This is one of two long beams in a loader's cup frame, fitted between a hanger plate and the cross arms 80 mm below it, with up to 0.6 kN m of bending at the outer hanger bolts. From the hanger's centre, upright M10 bolts in 16 mm tubes pass at ±150 and ±190 mm, and crosswise M8 bolts in 14 mm tubes at ±132 and ±208, 17 mm above mid-height; straps 81 mm wide inside hold arms at -935, -430, 260 and 570, and a 20 mm hinge sleeve crosses at 675, 10 mm above mid-height, while a second one lies against the underside at 670. Two tube unions fix with M3 screws on the inner side at -318 and 400, 3 mm above mid-height, and a gauge on the outer side at ±39, at mid-height; a moving post stands from 770 on, the 12 mm stay of its links swings in to 729 behind the beam's end, which a 3 mm cap closes, and 120 are needed a year.

Height and strap width both point to stock 80 x 80 box section, so only wall and length are left to choose. With a 3 mm wall, and the 16.2 mm bolt holes taken out of top and bottom, the section modulus is about 18 400 mm³. The 0.6 kN m then makes 33 MPa. A thicker wall would only add weight at the end of the arm.

The S235 section is sawn to 1692 mm, from -972 to 720. That covers the first arm and the hinge and stops 50 mm short of the post at rest. The stay comes within 9 mm of the beam, or 6 mm of its cap, so the beam can't be made much longer.

All holes are drilled in a jig. Those for tubes and sleeve go through both walls with 0.2 mm play, so the tubes can be welded in and the bolts don't crush the thin walls. Unions and gauge are light, and M3 threads in the 3 mm wall hold them.

The model, in CadQuery:

```python
"""Far beam. It lies along z, with z = 0 at the hanger's centre; y points up from mid-height and x to the inner side.
The heights among the sizes count from the cups' lips, 215 below the beam."""

import cadquery as cq

BOTH = (-1, 1)
BEAM = 80
BEAM_WALL = 3
BEAM_Y = (-972, 720)
BEAM_Z = 215
HANGER_BOLT_Y = (-190, -150, 150, 190)
CLEAT_Y = 170
CLEAT_BOLT = 38
CLEAT_BOLT_Z = 272
CRUSH_D = {8: 14, 10: 16}  # tubes welded through the box sections, round each bolt
HINGE = (675, 265)
HINGE_SLEEVE = 20
UNION_Z = 258
FAR_UNIONS = (-318, 400)
GAUGE_Y = 0
GAUGE_BOLT = 39


def rounded_bar(w, h, r):
    return (
        cq.Workplane("XY", origin=(0, 0, BEAM_Y[0]))
        .rect(w, h)
        .extrude(BEAM_Y[1] - BEAM_Y[0])
        .edges("|Z")
        .fillet(r)
    )


def box_section(w, h, wall):
    return rounded_bar(w, h, 2 * wall).cut(rounded_bar(w - 2 * wall, h - 2 * wall, wall))


BEAM_MID = BEAM_Z + BEAM / 2
CLEAT_BOLT_Y = [i * CLEAT_Y + j * CLEAT_BOLT for i in BOTH for j in BOTH]
BEAM_DOWN = [(0, y) for y in HANGER_BOLT_Y]
BEAM_ACROSS = [(CLEAT_BOLT_Z - BEAM_MID, y) for y in CLEAT_BOLT_Y]
BEAM_HINGE = [(HINGE[1] - BEAM_MID, HINGE[0])]
FAR_TAPS = [(UNION_Z - BEAM_MID, y) for y in FAR_UNIONS]
GAUGE_TAPS = [(0, GAUGE_Y + i * GAUGE_BOLT) for i in BOTH]

TOP = cq.Workplane("XZ", origin=(0, BEAM / 2, 0))
INNER_SIDE = cq.Workplane("YZ", origin=(BEAM / 2, 0, 0))
OUTER_SIDE = cq.Workplane("YZ", origin=(-BEAM / 2, 0, 0))

result = (
    box_section(BEAM, BEAM, BEAM_WALL)
    .copyWorkplane(TOP)
    .pushPoints(BEAM_DOWN)
    .circle((CRUSH_D[10] + 0.2) / 2)
    .cutBlind(BEAM)
    .copyWorkplane(INNER_SIDE)
    .pushPoints(BEAM_ACROSS)
    .circle((CRUSH_D[8] + 0.2) / 2)
    .cutBlind(-BEAM)
    .copyWorkplane(INNER_SIDE)
    .pushPoints(BEAM_HINGE)
    .circle((HINGE_SLEEVE + 0.2) / 2)
    .cutBlind(-BEAM)
    .copyWorkplane(INNER_SIDE)
    .pushPoints(FAR_TAPS)
    .circle(3 / 2)
    .cutBlind(-BEAM_WALL)
    .copyWorkplane(OUTER_SIDE)
    .pushPoints(GAUGE_TAPS)
    .circle(3 / 2)
    .cutBlind(BEAM_WALL)
)
```
